Under the tip of a robot arm the tail of a ball spline nut turns in the open. It needs a housing that keeps dust and fingers off and also carries the shaft's upper end stop. Depths count downward from the arm's flat nose face, on the shaft's axis. A spigot 42.8 mm in diameter and 7 deep hangs from that face. The nut's tail, 33 mm across, turns down to depth 26, and the 20 mm shaft slides through it. A urethane ring, 22 x 34 x 8 mm, is to be glued on with its lower face at depth 38, where a collar on the shaft may strike it upward at 1.1 m/s, with the lift drive pushing up to 600 N behind it. The cap must come off downward for service. 500 a year.

Every surface is round about the shaft, so I turn the cap from 6061 bar and paint its outside. The socket, the screw holes and the urethane ring's recess are masked: a coat 0.08 mm thick would fill the socket's gap of 0.075 mm a side, and the glue should grip bare metal.

Its socket is 42.95 mm wide and slides over the spigot with under 0.1 mm each side, which centres it. Inside, a 35 mm bore 27 mm deep clears the turning tail by 1 mm all round and below. The floor has a 22 mm eye for the shaft, and a recess 1 mm deep locates the urethane ring at depth 30.

The collar's blow pushes the cap up against the arm's nose face, so its fixings need only carry its own weight. Two M3 set screws at depth 4 grip the spigot. That is why the top is 53 mm in diameter: it leaves 5 mm of wall, the full length of an M3 x 5 screw. Below depth 11 the outside steps in and tapers to 45 mm, where no threads are needed.

CAD program (CadQuery, mm):

```python
"""Nose cap."""

import cadquery as cq

LEAD_IN = 0.5
GLUE_GAP = 0.1
NOSE_CAP = [(26.5, 0), (26.5, -11), (23.5, -12), (22.5, -31)]
NOSE_SPIGOT = (42.8, 7)
NOSE_CAP_ROOM = (35, 27)
NOSE_CAP_PLAY = 0.15
NOSE_CAP_SCREW_Z, NOSE_CAP_SCREW_ANGLES = -4, (45, 135)
QUILL_BUFFER, QUILL_BUFFER_SINK = (22, 34, 8), 1  # the urethane ring's bore, outside and height, then the depth of its recess


def nose_cap_screws(r):
    """Places on that radius of the cap, z pointing out."""
    return [
        cq.Location((0, 0, 0), (0, 0, 1), angle) * cq.Location((r, 0, NOSE_CAP_SCREW_Z), (0, 1, 0), 90)
        for angle in NOSE_CAP_SCREW_ANGLES
    ]


def nose_cap_profile():
    """The outside downward, the buffer's recess, then the inside upward."""
    socket, step = (NOSE_SPIGOT[0] + NOSE_CAP_PLAY) / 2, -NOSE_SPIGOT[1] - 0.5
    (room, depth), (eye, buffer, _), low = NOSE_CAP_ROOM, QUILL_BUFFER, NOSE_CAP[-1][1]
    recess = [
        ((buffer + GLUE_GAP) / 2, low),
        ((buffer + GLUE_GAP) / 2, low + QUILL_BUFFER_SINK),
        (eye / 2, low + QUILL_BUFFER_SINK),
    ]
    return [
        *NOSE_CAP,
        *recess,
        (eye / 2, -depth),
        (room / 2, -depth),
        (room / 2, step),
        (socket, step),
        (socket, -LEAD_IN),
        (socket + LEAD_IN, 0),
    ]


cap = cq.Workplane("XZ").polyline(nose_cap_profile()).close().revolve(360, (0, 0, 0), (0, 1, 0))
for place in nose_cap_screws(NOSE_CAP[0][0]):
    cap = cap.cut(cq.Workplane(cq.Plane(place)).circle(3 / 2).extrude(-6))

result = cap
```
